- Holds the torch bearing of a robot's wrist in its housing, and carries the seal in front of it.
- Datum: the housing's front face, on the torch axis; forward is positive.
- The bearing's outer ring is 66 mm across, in a 66 mm bore, with its front at −2 mm. It must be clamped without play.
- Six M3 taps in the housing on a 73 mm circle. Midway between two of them is a 3 mm gauge hole, which must stay reachable from the front.
- A 58 mm shaft turns inside. Its lip seal is 58 × 66 × 4 mm and is pressed in from the front.
- The rotating torch mount starts at 10 mm.
- The bearing carries 4 kg, about 115 mm ahead of it.
- Weld spatter in front, grease behind. 1,200 a year.

Clamping the bearing is the first duty, so the ring must touch the bearing before it touches the housing. Its spigot is 2.1 mm long where the bearing lies 2 mm deep. That leaves a gap of 0.1 mm at the housing's face, and the six screws press on the bearing alone. Liquid sealant fills the gap.

The ring is 80 mm across and its front stands at 8 mm, 2 mm short of the turning torch mount. From the front it is bored to 66 mm, 4 mm deep, for the seal. Behind that, a 60 mm bore clears the shaft by 1 mm all round and leaves a ledge for the seal to rest on.

A seventh hole on the screws' circle lets the gauge through.

C45 steel gives a stiff ring under small screws. It is turned from tube, and the holes are drilled in a jig.

The model, in CadQuery:

```python
"""Bearing ring. z runs forward on the torch axis; the housing's front face, the brief's datum, is at z = 136."""

import cadquery as cq

PLAY = 0.04
CLEAR = {3: 3.4, 4: 4.5, 5: 5.5, 6: 6.6, 8: 9, 10: 11, 16: 18}
NOSE_R = 40
NOSE_FRONT = -136
TOOL_DOWEL_ANGLE = 30
RING_CIRCLE = 73
RING_THICK = 8

RING_FACE = 0.1 - NOSE_FRONT  # clear of the body, so that the screws clamp the bearing; liquid sealant fills the gap
BEARING_RING = [(30, 134), (33 - PLAY / 2, 134), (33 - PLAY / 2, RING_FACE), (NOSE_R, RING_FACE), (NOSE_R, 144), (33, 144), (33, 140), (30, 140)]

# the ring, with its outer corners chamfered, as lead-ins
piece = (
    cq.Workplane("XZ")
    .polyline(BEARING_RING)
    .close()
    .revolve(360, (0, 0, 0), (0, 1, 0))
    .edges("%CIRCLE")
    .filter(lambda e: round(e.radius(), 3) in (30, NOSE_R) or round(e.Center().z, 3) in (134, 144))
    .chamfer(0.4)
)

# six screws and the tool dowel on the bolt circle
result = (
    piece.copyWorkplane(cq.Workplane("XY", origin=(0, 0, 144)))
    .polarArray(RING_CIRCLE / 2, 0, 360, 6)
    .hole(CLEAR[3], RING_THICK)
    .polarArray(RING_CIRCLE / 2, TOOL_DOWEL_ANGLE, 360, 1)
    .hole(CLEAR[3], RING_THICK)
)
```
